A ramp leaf is a bonded sandwich, and this piece is its upper face, under the tread.

- Datum: x from the leaf's middle, y from its outer edge. The leaf is 359.5 mm wide.
- A foam core lies beneath. An end wedge follows from x = 616 to 712 at each end. Its top falls at 11.5° from a line that meets the flat deck at x = 583, as far as x = 675, where a rubber lip starts on it. The core can be shaped to suit.
- A side rail grips the panel between y = 3.3 and 20, and a channel between y = 347.9 and 339.5. Both are bonded up to x = ±492. From x = 520 on, end pieces plug into these two strips.
- Reinforcing sheets under the skin take over the load where those bonds end.
- Wheels press with up to 1,226 N. The leaf's bending moment reaches 436 N m, with this face in compression.
- Outdoor use; 2,000 a year.

The face must spread tyre pressure into soft foam and still bend down at both ends. I choose 5052-H32 aluminium sheet, 0.76 mm thick, laser-cut and rolled.

- **Bends.** Each end turns down on a 100 mm radius from x = 573. On a sharp crease the compressed skin would try to lift off the foam. It runs on over the wedge to x = 674.4, a 58 mm overlap.
- **Edges.** The skin spans y = 4 to 347, inside rail and channel. Beyond the bonds it steps in to 20.3 mm from each side of the leaf, clear of the end pieces.
- **Slits.** A 3 mm slit from x = 445 separates each bonded edge from the field, leaving a 47 mm tab. The end of the rail's bond then pulls on the reinforcement and not on the thin field.
- **Tab ends.** The tab in the rail ends on a slant from x = 492 to 475, so it hands over its load gradually. The narrow one in the channel is square.

The model, in FreeCAD:

```python
"""Wide deck skin."""

import FreeCAD as App
import Part
from FreeCAD import Vector
from math import cos, radians, sin, tan

LENGTH = 1450
WIDTH = 695
FOLD_Y = 12  # the fold lies off centre, so that the narrow leaf folds inside the wide leaf's curb
WIDE = WIDTH / 2 + FOLD_Y
PLAY = 0.3
DECK_T = 0.76
BOTTOM_T = 0.46
CORE_T = 20
WALL, EDGE_R = 1.3, 0.5  # of rail and channel
BOND, JAW_GLUE = 0.1, 0.15  # glue lines: under each skin, and between each skin and the jaws
BOTTOM_Z = WALL + JAW_GLUE
CORE_Z = BOTTOM_Z + BOTTOM_T + BOND
CORE_TOP = CORE_Z + CORE_T
DECK_Z = CORE_TOP + BOND
OUTER_EDGE = 4
INNER_EDGE = 12.5
TAPER, DECK_R = 11.5, 100  # the deck curves into each taper, so that the pressed skin doesn't lift off the foam
BORDER = 20
FIELD = BORDER + PLAY
CURB_Z = 50
CREASE_X, LIP_X, TIP_X = 583, 675, LENGTH / 2
SLIT_X = 445
SLANT_X = 475
NOTCH_X = 492
DECK_X = LIP_X - 2 * PLAY
SLIT_W = 3


def taper(x, z=CORE_TOP):
    """Height on the taper of what lies at z along the flat deck."""
    return z - (x - CREASE_X) * tan(radians(TAPER))


def deck_line(rise):
    """Flat's end, bend's middle, bend's end and tip of the line that runs at rise above the skin's underside."""
    angle = radians(TAPER)
    radius = DECK_R + rise
    x, z = CREASE_X - DECK_R * tan(angle / 2), DECK_Z - DECK_R
    bend = [Vector(x + radius * sin(a), 0, z + radius * cos(a)) for a in (0, angle / 2, angle)]
    return [*bend, Vector(DECK_X + rise * sin(angle), 0, taper(DECK_X, DECK_Z) + rise * cos(angle))]


def deck_section(thickness):
    """Half of the bent skin, from the middle to the tip."""
    flat, middle, end, tip = deck_line(0)
    top_flat, top_middle, top_end, top_tip = deck_line(thickness)
    start = Vector(0, 0, DECK_Z)
    return Part.Face(Part.Wire([
        Part.LineSegment(start, flat).toShape(),
        Part.Arc(flat, middle, end).toShape(),
        *Part.makePolygon([end, tip, top_tip, top_end]).Edges,
        Part.Arc(top_end, top_middle, top_flat).toShape(),
        *Part.makePolygon([top_flat, Vector(0, 0, DECK_Z + thickness), start]).Edges,
    ]))


def panel_outline(leaf, reach):
    """Full width where rail and channel are bonded, notched from NOTCH_X on for the end pieces that plug into them.

    The tab that is bonded in the jaw is slit from the field, so that the jaw's end pulls on the doubler alone.
    In the rail, the tab's end is slanted, and hands that load over gradually.
    """
    side = FIELD - SLIT_W
    middle = FIELD - SLIT_W / 2
    slit_end = SLIT_X + SLIT_W / 2
    start = Vector(0, OUTER_EDGE, 0)
    rail_tab = Vector(slit_end, side, 0)
    rail_field = Vector(slit_end, FIELD, 0)
    channel_field = Vector(slit_end, leaf - FIELD, 0)
    channel_tab = Vector(slit_end, leaf - side, 0)
    return Part.Face(Part.Wire([
        *Part.makePolygon([
            start,
            Vector(NOTCH_X, OUTER_EDGE, 0),
            Vector(SLANT_X, side, 0),
            rail_tab,
        ]).Edges,
        Part.Arc(rail_tab, Vector(SLIT_X, middle, 0), rail_field).toShape(),
        *Part.makePolygon([
            rail_field,
            Vector(reach, FIELD, 0),
            Vector(reach, leaf - FIELD, 0),
            channel_field,
        ]).Edges,
        Part.Arc(channel_field, Vector(SLIT_X, leaf - middle, 0), channel_tab).toShape(),
        *Part.makePolygon([
            channel_tab,
            Vector(NOTCH_X, leaf - side, 0),
            Vector(NOTCH_X, leaf - INNER_EDGE, 0),
            Vector(0, leaf - INNER_EDGE, 0),
            start,
        ]).Edges,
    ]))


plan = panel_outline(WIDE, TIP_X).extrude(Vector(0, 0, CURB_Z))
corner = Vector(NOTCH_X, OUTER_EDGE, CURB_Z / 2)
corner_edge = min(plan.Edges, key=lambda edge: edge.CenterOfMass.distanceToPoint(corner))
plan = plan.makeFillet(EDGE_R, [corner_edge])

half = deck_section(DECK_T).extrude(Vector(0, WIDTH, 0)).common(plan)
result = half.fuse(half.mirror(Vector(0, 0, 0), Vector(1, 0, 0))).removeSplitter()
Part.show(result)
```
